A water jack at the tail of a mining rig presses on the roof to steady the hull. This part holds the jack's upper guide above the hull's rear shelf. Heights are from the shelf.

- The guide hangs from a cap, 140 mm square, whose underside is 230 mm up. The guide is 87 mm across and reaches 83 mm below that.
- Drilling can load the guide sideways with 8 kN, 200 mm up.
- An emergency stop sits on the far side, centred 165 mm up, and an antenna on the rear face at 192 mm. Each has two M6 screws 84 mm apart, level with each other, and a 5 mm lead that must run down inside, past the guide.
- Falling rock, water; 12 a year.

The leads rule out a close-fitting tube. They enter level with the guide and must pass down beside it. In a 100 mm square tube with 6 mm wall only 0.5 mm would be left between guide and wall. A 140 mm tube leaves 20 mm and matches the cap.

Bending is mild: 8 kN at 200 mm is 1.6 kN·m, about 12 MPa in this section. The 6 mm wall is there for the threads, since it gives an M6 screw six turns without a nut inside that nobody could reach.

I saw it from S355 square hollow section, 230 mm long, and weld it to shelf and cap. Two faces get a pair of tapped holes with a 14 mm hole for the lead between them. The face toward the hull's middle has a milled slot, 130 by 16 mm.

The model, in build123d:

```python
"""Tail post."""

from math import cos, dist, radians, sin, tan
from build123d import *

SHELF_Z = 390
SHELF_T = 10
SHELF_TOP = SHELF_Z + SHELF_T
POST_WALL = 6
TAIL_POST = 140
TAIL_POST_Z = 630


def polar(r, angle):
    return (r * cos(radians(angle)), r * sin(radians(angle)))


SENSOR_SCREWS = [(0, -42), (0, 42)]
STOP_Z = 565
ANTENNA_Z = 592


def outline(points, plane=Plane.XY):
    """A closed outline through (x, y) or (x, y, corner radius)."""
    turning = sum(a[0] * b[1] - b[0] * a[1] for a, b in zip(points, [*points[1:], points[0]]))
    points = points if turning > 0 else points[::-1]
    with BuildSketch(plane) as sketch:
        Polygon(*[p[:2] for p in points], align=None)
        for x, y, radius in (p for p in points if len(p) > 2 and p[2]):
            fillet(sketch.vertices().sort_by_distance((x, y, 0))[0], radius)
    return sketch.sketch


def chamfered(profile):
    """The corners of a profile (r, z) or (r, z, chamfer)."""
    corners = []
    for before, (r, z, *size), after in zip([profile[-1], *profile], profile, [*profile[1:], profile[0]]):
        for other in (before, after) if size else ():
            share = size[0] / dist((r, z), other[:2])
            corners.append((r + (other[0] - r) * share, z + (other[1] - z) * share))
        if not size:
            corners.append((r, z))
    return corners


def half_section(profile):
    """The section that is revolved about z."""
    return outline(chamfered(profile), Plane.XZ)


def square_tube(size, wall, plane=Plane.XY):
    """Cold-formed hollow section, EN 10219."""
    with BuildSketch(plane) as sketch:
        RectangleRounded(size, size, 2 * wall)
        RectangleRounded(size - 2 * wall, size - 2 * wall, wall, mode=Mode.SUBTRACT)
    return sketch.sketch


def radial(r, angle, z):
    return Plane((*polar(r, angle), z), (0, 0, 1), (*polar(1, angle), 0))


def seats(face, spots):
    """The places of a hole pattern on a face, z out of the face."""
    flip = -1 if face.z_dir.Z < -0.99 else 1
    return [face.location * Pos(x, flip * y) for x, y in spots]


def sink(face, spots, steps, point):
    """Cuts stepped holes, [(diameter, depth), ...], into the part that is being built."""
    profile, z = [(0, 0)], 0
    for d, depth in steps:
        profile += [(d / 2, z), (d / 2, -depth)]
        z = -depth
    profile.append((0, z - point * steps[-1][0] / 2 / tan(radians(59))))
    tool = Solid.revolve(half_section(profile).face(), 360, Axis.Z)
    add([place * tool for place in seats(face, spots)], mode=Mode.SUBTRACT)


def bore(face, spots, d, depth):
    """Through holes, or holes with a flat floor."""
    sink(face, spots, [(d, depth)], False)


def tap_through(face, spots, size, depth):
    bore(face, spots, size, depth)


def window(sketch, depth):
    extrude(sketch, depth, both=True, mode=Mode.SUBTRACT)


def slot_outline(centre, length, width, angle=0, plane=Plane.XY):
    with BuildSketch(plane) as sketch:
        with Locations(centre):
            SlotOverall(length, width, rotation=angle)
    return sketch.sketch


CENTRE = [(0, 0)]
POST_SLOT = (75, 130, 16)  # middle, length, width
STOP_SEAT, ANTENNA_SEAT = radial(TAIL_POST / 2, 90, STOP_Z - SHELF_TOP), radial(TAIL_POST / 2, 0, ANTENNA_Z - SHELF_TOP)

with BuildPart() as part:
    extrude(square_tube(TAIL_POST, POST_WALL), TAIL_POST_Z - SHELF_TOP)
    window(slot_outline((0, POST_SLOT[0]), *POST_SLOT[1:], 90, Plane.YZ.offset(-TAIL_POST / 2)), POST_WALL)
    for seat in (STOP_SEAT, ANTENNA_SEAT):
        tap_through(seat, SENSOR_SCREWS, 6, POST_WALL)
        bore(seat, CENTRE, 14, POST_WALL)

result = part.part
```
